An oven burner in a gas range is a loose stainless tube, 23 mm inside, whose rear end must be carried and fed with a centred gas jet. The part that does this passes through the cavity's back panel, 0.6 mm thick, in a 24.5 mm hole. Distances run from the panel's rear face. In front, the burner's end is at 18.6 mm, and the jet's seat must lie between 25 and 28.5 mm so that the jet starts behind the air holes. Behind, insulation and a shield reach 24.6 mm, and a gas tube of 8 mm arrives on the same axis with an M12×1 compression nut. The shield's window is 124 × 74 mm. Fitters tighten that nut with the range assembled and must not twist the thin panel. The jet is a bought M6×0.75 injector, changed for other gases. The panel reaches about 260 °C; 20,000 a year.

Everything sits on one axis, so this is a turned part. I cut it from 27 mm brass hexagon, C360, which machines fast and seals well at a compression joint.

The hexagon stays full size for 34 mm behind the panel. It ends 9.4 mm proud of the shield, where a second spanner holds it while the tube nut is tightened. Its front face seats on the panel.

An M24×1.5 neck, 16 mm long, goes through the hole and takes a 12 mm lock nut inside. A relief 3 mm wide beside the hexagon lets the thread run out, so the face seats flat.

The 22 mm nose enters the burner by 9.4 mm with 0.5 mm of play all round. It carries the tube but lets it slide as it heats. The injector screws into the nose's end, 28 mm from the panel. A 6 mm bore joins it to the tube port, which has a 60 degree cone for the olive.

The part in FreeCAD (millimetres):

```python
"""Orifice holder. The hexagon stands out behind the rear shield, for a backing spanner. The M24x1.5 neck (z < 0) goes through the cavity's back; the nose carries the oven burner."""

import math
import FreeCAD as App
import Part
from FreeCAD import Vector

PORT_D, PORT_THREAD, PORT_DEPTH, BORE, JET_THREAD = 12, 9, 10.5, 6, 6  # M12x1 tube nuts, M6x0.75 orifices
OLIVE_D, OLIVE_ANGLE, SOCKET_D, SOCKET_DEPTH = 10, 60, 8.2, 16  # seat of the olive and socket of the tube
NOSE_D = 22
NOSE_L = 12
NECK_D = 24
NECK_L = 16
HOLDER_AF = 27
HOLDER_L = 34
DRILL_POINT = math.tan(math.radians(31))
OLIVE_Z = PORT_DEPTH + (PORT_D - 1 - OLIVE_D) / 2 * DRILL_POINT
OLIVE_END = OLIVE_Z + (OLIVE_D - SOCKET_D) / 2 / math.tan(math.radians(OLIVE_ANGLE / 2))


def turned(points):
    profile = Part.makePolygon([Vector(r, 0, z) for r, z in points + points[:1]])
    return Part.Face(profile).revolve(Vector(0, 0, 0), Vector(0, 0, 1), 360)


def port(depth):
    """The room of a port for an M12x1 tube nut, from z = 0 down: thread, the olive's cone, the tube's socket and the bore behind it."""
    core, socket, r = (PORT_D - 1) / 2, SOCKET_D / 2, BORE / 2
    return turned([(0, 1), (PORT_D / 2, 1), (PORT_D / 2, -PORT_THREAD), (core, -PORT_THREAD), (core, -PORT_DEPTH), (OLIVE_D / 2, -OLIVE_Z), (socket, -OLIVE_END),
                   (socket, -SOCKET_DEPTH), (r, -SOCKET_DEPTH - (socket - r) * DRILL_POINT), (r, -depth), (0, -depth - r * DRILL_POINT)])


RELIEF_D, RELIEF_W, JET_DEPTH, JET_Z = 21.7, 3, 9, -NECK_L - NOSE_L

nose, neck = NOSE_D / 2, NECK_D / 2
shank = turned([(0, JET_Z), (nose - 1, JET_Z), (nose, JET_Z + 1), (nose, -NECK_L), (neck, -NECK_L + neck - nose), (neck, -RELIEF_W), (RELIEF_D / 2, -RELIEF_W), (RELIEF_D / 2, 0), (0, 0)])
jet = Part.makeCylinder(JET_THREAD / 2, JET_DEPTH, Vector(0, 0, JET_Z))

corner = HOLDER_AF / 2 / math.cos(math.radians(30))
corners = [Vector(corner * math.cos(math.radians(a)), corner * math.sin(math.radians(a)), 0) for a in range(0, 360, 60)]
hexagon = Part.Face(Part.makePolygon(corners + corners[:1])).extrude(Vector(0, 0, HOLDER_L))

result = (
    hexagon
    .fuse(shank)
    .cut(port(HOLDER_L - JET_Z - JET_DEPTH).translated(Vector(0, 0, HOLDER_L)))
    .cut(jet)
)
Part.show(result)
```
